In a robot's wrist, a short shaft takes the tilting drive from a small bevel gear to a toothed-belt pulley at 3,135 rpm, with up to 24 N m when the axis brakes hard. Everything on it has a 17 mm bore; from its gear end, the keyed gear fills 3 to 17.5 mm, ball bearings 7 wide start at 18 and 76, a lip seal runs between 25 and 29, the keyed pulley fills 84 to 103 and a last bearing 104 to 116, while a sleeve with a 20 mm bore turns round the middle at another speed. Gear and pulley must not creep outward, oil is present only at the gear end, and 1,500 shafts are needed a year.

Since every neighbour has the same bore, the shaft stays one diameter from end to end: 17 mm, 116 long, turned from 18 mm bright C45 bar and then ground in one plunge by a wheel wider than the shaft is long. A wheel that travels along the shaft would leave a fine spiral, which pumps oil past the seal. Bearings and gear can then be fitted from the end that suits, and the sleeve has 1.5 mm of room all round.

With no shoulders, two circlips hold gear and pulley, in grooves 16.2 mm across just outside each of them. Both grooves lie beyond the keys, so no drive torque crosses them.

Gear and pulley each have a 5 × 5 × 12 key, sunk 3 mm. Only a 14 mm circle stays whole beneath a keyseat, and even that sees just 45 MPa of shear: 16 × 24,000 / (π × 14³). The gear also overhangs its bearing: at a mean radius of 24.5 mm its teeth push with about 1,000 N, 13 mm outside the keyseat's inner end, which adds 48 MPa of bending: 32 × 13,000 / (π × 14³). Together that equals 91 MPa of tension: √(48² + 3 × 45²). C45 yields at over 300 MPa, so the plain grade is enough.

Under the seal, the surface from 22 to 31 mm is induction hardened before grinding, because a lip at this speed wears a groove into soft steel.

CAD program (CadQuery, mm):

```python
"""Cross shaft. z counts from the point where the bevel gears' axes meet, 21 mm outside the shaft's gear end."""

import cadquery as cq

TIGHT = 0.012  # a shaft's seat (m5) lies so much over its nominal size, and a tight bore (N7) so much under it
KEY_W = 5
KEY_L = 12
KEY_SINK = 3

B6203 = (17, 40, 12)
INNER_D = 17
INNER_SEAT = INNER_D + TIGHT
SMALL_MITRE_FRONT = 24
SMALL_KEY = 31.5
A5_PULLEY_U = 105
OUTBOARD_U = 125
OUTBOARD_END = OUTBOARD_U + B6203[2]


def circlip_groove(z):
    return 16.2, z - 0.05, z + 1.05  # DIN 471 17 x 1


shaft = (
    cq.Workplane("XY", origin=(0, 0, 21))
    .circle(INNER_SEAT / 2)
    .extrude(OUTBOARD_END - 21)
    .faces("<Z or >Z")
    .edges()
    .chamfer(0.5)
)

for z in (SMALL_MITRE_FRONT, OUTBOARD_U):
    d, start, end = circlip_groove(z - 1)
    groove = cq.Workplane("XY", origin=(0, 0, start)).circle(INNER_D).circle(d / 2).extrude(end - start)
    shaft = shaft.cut(groove)

keyseats = (
    cq.Workplane("YZ", origin=(INNER_D / 2 - KEY_SINK, 0, 0))
    .pushPoints([(0, SMALL_KEY), (0, A5_PULLEY_U + 9)])
    .slot2D(KEY_L, KEY_W, 90)
    .extrude(KEY_W)
)

result = shaft.cut(keyseats)
```
